- Winds the five lines that close the fingers of a robot hand.
- Driven by a micro servo through 180°; it must draw in 31 mm of line. The servo gives 0.42 N m at stall.
- Datum: the outer face of the servo's horn, on its axis. The horn has two arms, 12.5 mm over both and 4.4 wide, a 7 mm middle, is 1.5 mm thick and takes an M2 × 6 screw.
- The servo's top boss ends 4.2 mm below the datum.
- A 23 mm disc turns on a parallel axis 27.8 mm away.
- Lines are 0.35 mm thick and pull up to 3.6 N each, all toward one side. Each must be tied off on the spool.
- Used indoors; 20 a year.

Half a turn must draw 31 mm, so the lines have to lie at a radius of 31 / π, or about 10 mm. A disc of 22 mm with a V groove 1.5 mm deep does that and stays 5.3 mm clear of the next disc. Five lines at 3.6 N then ask 5 × 3.6 N × 10 mm = 0.18 N m, under half of the servo's stall torque.

The horn sits in a pocket of its own outline, 2 mm deep with 0.3 mm of play, so its arms carry the torque and the M2 screw only holds the spool on. The screw has 2 mm of plastic under its head, which is sunk.

Two windows, 6 × 2 mm, pass through between pocket and groove; the lines are tied in them. Between window and groove stand 2.3 mm of plastic, and a line led over the rim could be drawn out of the groove by its pull. So two 1.5 mm holes lead from the groove's floor into each window. A line goes in by one, out by the other and in by the first again, and is tied to itself in the window. It holds on the 1.5 mm of plastic between the holes; a knot alone, about 1 mm thick, would slip through. A fluted band 1.8 mm high stands under the disc, open inside to 15 mm. It ends 0.4 mm above the servo's boss.

PETG is printed flat, pocket upward, in fine layers.

The part in CadQuery (millimetres):

```python
"""Spool. Its pocket opens at z = 0, 2 mm below the horn's outer face; z points away from the servo."""

import cadquery as cq

PLAY = 0.3  # on the diameter, where a print takes a bought part
M2_CLEAR = 2.4
HORN_L = 12.5
HORN_W = 4.4
HORN_HUB = 7
HORN_POCKET = 2
HORN_GRIP = 2
HORN_HEAD_ROOM = 4.8
SPOOL_D, SPOOL_H, SPOOL_GROOVE, SPOOL_BAND = 22, 6, 1.5, 1.8
BAND_D, FLUTE_D, FLUTES = 20.5, 1.6, 20  # the serrated band under the disc
DISC_WINDOW, DISC_WINDOW_Y = (6, 2), 6.2  # size of a window, and its middle from the axis
LINE_HOLE, LINE_PITCH = 1.5, 3  # the two holes from the groove into each window, and their distance


def horn_seat(body):
    """The pocket that keys a piece on a micro servo's horn, and its screw's hole; the piece lies above z = 0."""
    arms = cq.Workplane("XY").slot2D(HORN_L + PLAY, HORN_W + PLAY).extrude(HORN_POCKET)
    hub = cq.Workplane("XY").circle((HORN_HUB + PLAY) / 2).extrude(HORN_POCKET)
    screw = cq.Workplane("XY").circle(M2_CLEAR / 2).extrude(SPOOL_H)
    head = cq.Workplane("XY", origin=(0, 0, HORN_POCKET + HORN_GRIP)).circle(HORN_HEAD_ROOM / 2).extrude(SPOOL_H)
    return body.cut(arms.union(hub)).cut(screw).cut(head)


def disc_windows():
    return (
        cq.Workplane("XY")
        .pushPoints([(0, -DISC_WINDOW_Y), (0, DISC_WINDOW_Y)])
        .box(*DISC_WINDOW, 2 * SPOOL_H)
    )


def serrated_band():
    flutes = (
        cq.Workplane("XY")
        .polarArray(BAND_D / 2, 180 / FLUTES, 360, FLUTES)
        .circle(FLUTE_D / 2)
        .extrude(-SPOOL_BAND)
    )
    return (
        cq.Workplane("XY")
        .circle(BAND_D / 2)
        .circle((HORN_L + 2.5) / 2)
        .extrude(-SPOOL_BAND)
        .cut(flutes)
    )


r = SPOOL_D / 2
spool = (
    cq.Workplane("XZ")
    .polyline([
        (0, 0),
        (r, 0),
        (r, SPOOL_H / 2 - SPOOL_GROOVE),
        (r - SPOOL_GROOVE, SPOOL_H / 2),
        (r, SPOOL_H / 2 + SPOOL_GROOVE),
        (r, SPOOL_H),
        (0, SPOOL_H),
    ])
    .close()
    .revolve(360, (0, 0, 0), (0, 1, 0))
    .union(serrated_band())
)
spool = horn_seat(spool)
spool = spool.cut(disc_windows())  # the lines are tied in them
for way in (-1, 1):  # the lines come in from the groove's floor, and hold on the plastic between two holes
    line_holes = (
        cq.Workplane("XZ", origin=(0, way * r, SPOOL_H / 2))
        .pushPoints([(-LINE_PITCH / 2, 0), (LINE_PITCH / 2, 0)])
        .circle(LINE_HOLE / 2)
        .extrude(way * (r - DISC_WINDOW_Y))
    )
    spool = spool.cut(line_holes)

result = spool
```
